This housing holds the camera in the nose of a toy quadcopter, and the user tilts it by hand from level to 35° down, where it must stay; yearly need 200,000. From the tilt axis, in mm, two sprung ears, 1.1 thick with 2.6 holes, have inner faces 12.8 apart; the floor is 9.0 below, the deck 6.05 above with a slot 10.8 wide from 4.8 behind to 2.6 ahead, and a fixed rib 2.8 ahead hangs to 5.77 above and has to stop the housing when level. The camera goes in from behind: a 6.5 square from 1.7 behind to 0.9 ahead, then a lens of 5.6 diameter up to 2.8 ahead and its dome, 2.1 across, up to 3.2, with a flexible strip 6 wide that leaves upward at the rear, where a separate back closes the housing 3.5 behind the axis, glued in by a spigot that enters 1.2.

The camera's square measures 9.2 across its corners. A bore of 9.6 takes it, and walls of 1.0 make the barrel 11.6 across. Its top then meets the rib when level, and at 35° down its front edge still clears the floor by 2.0.

Friction holds the tilt, so no screw or spring is needed. Two round flats stand 13.0 apart, 0.1 more on each side than the ears, which therefore always press on them. Pegs of 2.4, 0.7 long, snap into the ears' holes and carry the barrel.

Four pairs of ribs in the bore, one pair to each side of the square, centre the camera and keep it upright. A single rib 1.0 wide at the middle of each side would, with 0.05 of play, let the square turn 4° either way, so that the picture leans. Two of that width with centres 4.0 apart leave about 1°. A front wall of 1.0 stops the lens, and its 3.0 opening flares outward to keep out of the picture. A notch 6.4 wide at the top of the rear rim lets the strip out.

It is moulded in ABS, drawn along the lens's axis and parted through the pegs, so it needs no slides.

The model, in CadQuery:

```python
"""Camera barrel. The tilt axis is x; the camera looks along z, and y points to the floor."""

import math
import cadquery as cq

WALL = 1.0
DRAFT = 1.0
FINE_DRAFT = 0.6
INSIDE_R = 0.3
BARREL_D, BARREL_FRONT, BARREL_REAR, BEZEL_D, BEZEL_DEPTH, LENS_HOLE_D = 11.6, 4.3, -3.5, 9.0, 0.5, 3.0
HOLDER_W = 6.5
RIB_PITCH = 4.0  # between the two ribs on each side of the module's square
HOLDER_Y = -1.7
LENS_Y = BARREL_FRONT - BEZEL_DEPTH - WALL
FLAT_X = 6.5
FLAT_D = 4.0
PEG_D = 2.4
PEG_L = 0.7
SPIGOT_L, STRIP_W, STRIP_NOTCH = 1.2, 6.4, 1.0


def lean(height, degrees=FINE_DRAFT):
    return height * math.tan(math.radians(degrees))


def turned(points):
    """A profile of (radius, z) points, revolved about z."""
    return cq.Workplane("XZ").polyline(points).close().revolve(360, (0, 0), (0, 1))


def drafted(x0, x1, y0, y1, z, height, draft=FINE_DRAFT):
    """A level oblong raised by height; it narrows on the way, or widens if the draft is negative."""
    width, depth, inset = x1 - x0, y1 - y0, lean(height, draft)
    return (
        cq.Workplane("XY", origin=((x0 + x1) / 2, (y0 + y1) / 2, z))
        .rect(width, depth)
        .workplane(offset=height)
        .rect(width - 2 * inset, depth - 2 * inset)
        .loft(ruled=True)
    )


BORE_R = BARREL_D / 2 - WALL


def barrel_room():
    length = LENS_Y - BARREL_REAR
    room = (
        turned([(0, BARREL_REAR), (BORE_R, BARREL_REAR), (BORE_R, BARREL_REAR + SPIGOT_L), (BORE_R - lean(length), LENS_Y), (0, LENS_Y)])
        .faces(">Z").edges().fillet(INSIDE_R)
    )
    for turn in range(0, 360, 90):  # pairs of ribs that hold the module's square, and keep it from turning
        for x in (-RIB_PITCH / 2, RIB_PITCH / 2):
            rib = drafted(x - WALL / 2, x + WALL / 2, HOLDER_W / 2 + 0.07, BARREL_D, HOLDER_Y + 0.5, length, -FINE_DRAFT)
            room = room.cut(rib.rotate((0, 0, 0), (0, 0, 1), turn))
    return room


def strip_notch():
    return drafted(-STRIP_W / 2, STRIP_W / 2, -BARREL_D / 2 - 1, -BARREL_D / 4, BARREL_REAR, STRIP_NOTCH, DRAFT)


barrel = (
    turned([
        (0, BARREL_REAR),
        (BARREL_D / 2 - lean(-BARREL_REAR), BARREL_REAR),
        (BARREL_D / 2, 0),
        (BARREL_D / 2 - lean(BARREL_FRONT), BARREL_FRONT),
        (0, BARREL_FRONT),
    ])
    .faces(">Z").edges().fillet(0.5)
)
flats = cq.Workplane("YZ").circle(FLAT_D / 2).extrude(FLAT_X, both=True)  # flats on which the ears press
pegs = (  # pegs that snap into the ears
    cq.Workplane("YZ", origin=(-FLAT_X - PEG_L, 0, 0))
    .circle(PEG_D / 2)
    .extrude(2 * (FLAT_X + PEG_L))
    .faces("<X or >X").edges().chamfer(0.2)
)
floor = BARREL_FRONT - BEZEL_DEPTH
lens_hole = turned([
    (0, LENS_Y),
    (LENS_HOLE_D / 2, LENS_Y),
    (LENS_HOLE_D / 2, LENS_Y + 0.5),
    (LENS_HOLE_D / 2 + 0.5, floor),
    (BEZEL_D / 2, floor),
    (BEZEL_D / 2 + 0.3, BARREL_FRONT),
    (0, BARREL_FRONT),
])

result = barrel.union(flats).union(pegs).cut(barrel_room()).cut(lens_hole).cut(strip_notch())
```
